- Bearing for the knob shaft that moves a microscope's stage plate fore and aft. It travels with the plate. Datum: shaft axis, and the upright side face of the plate.
- Plate: M1.6 threads, 3.9 mm deep, 5.5 mm either side of the axis at the same height. Its pocket has a roof 2.6 mm above the axis and runs from 11.6 mm in front of it to 11 mm behind.
- The stage disc passes 3.1 mm below the axis.
- Steel shaft, 3.46 mm. Its 4.8 mm gear lies inside the plate, flush with the side face. A clip sits 11.6 mm outwards from the gear, with a wave washer, 5.6 mm across and 0.6 mm thick as fitted, under it.
- The knob's middle is 37.5 mm from the plate. A hand may press it sideways with 5 N.
- Greased; oil and ethanol nearby. Production is 300 a year.

The gear is wider than its shaft, so it could not enter through a plain bore in the plate. A separate block takes the shaft first and is then screwed on from the side.

It is milled from brass, which bears the steel shaft without a bush. The 11 mm length leaves the wave washer its 0.6 mm. The bore is 3.5 mm, with 0.04 mm play. The knob's middle lies 32 mm from the block's middle, so it can swing 32 x 0.04 / 11, about 0.12 mm each way.

The height is 5.3 mm: 0.3 mm clear of the disc below and 0.1 mm under the roof. That leaves 0.75 mm of metal over the bore.

Two screws 11 mm apart hold the 17 mm wide block. An upward push of 5 N at the knob tips it about its top edge, 2.5 mm above them, and loads each with 5 x 37.5 / 2.5 / 2 = 38 N, or 30 MPa in an M1.6 thread. Their heads lie in counterbores 2.2 mm deep, which end 1 mm from the wave washer's edge.

CAD program (OpenSCAD, mm):

```openscad
// Pinion block. It travels with the plate.
// The origin lies on the microscope's optical axis, level with the underside of the stage disc; z is up and -y is the front.
// The plate's side face is at x = -38, and the shaft axis at y = -11, z = 5.6.

$fn = 96;

CLEAR = 1.8;  // clearance hole for an M1.6 screw
SPOT = 3.3;   // its counterbore
DISC_T = 2.5;
WING_X = -38;
STAGE_SHAFT = 3.5;
STAGE_PINION = [WING_X, -11, 5.6];
BLOCK_L = 11;
BLOCK_W = 17;
BLOCK_TOP = 8.1;
BLOCK_SCREWS = [for (y = [-5.5, 5.5]) [STAGE_PINION[1] + y, STAGE_PINION[2]]];
BLOCK_GRIP = 8.8;

left = WING_X - BLOCK_L;
bottom = DISC_T + 0.3;
eps = 0.01;

// Hole along +x that opens the face at its start
module hole(d, at, depth) {
    translate(at)
        rotate([0, 90, 0])
            translate([0, 0, -eps])
                cylinder(d = d, h = depth + eps);
}

// Clearance hole and counterbore for a cheese head screw.
module sunk(at, through, depth) {
    hole(CLEAR, at, through);
    hole(SPOT, at, depth);
}

difference() {
    translate([left, STAGE_PINION[1] - BLOCK_W / 2, bottom])
        cube([BLOCK_L, BLOCK_W, BLOCK_TOP - bottom]);

    hole(STAGE_SHAFT, [left, STAGE_PINION[1], STAGE_PINION[2]], BLOCK_L + eps);

    for (at = BLOCK_SCREWS)
        sunk([left, at[0], at[1]], BLOCK_L + eps, BLOCK_L - BLOCK_GRIP);
}
```
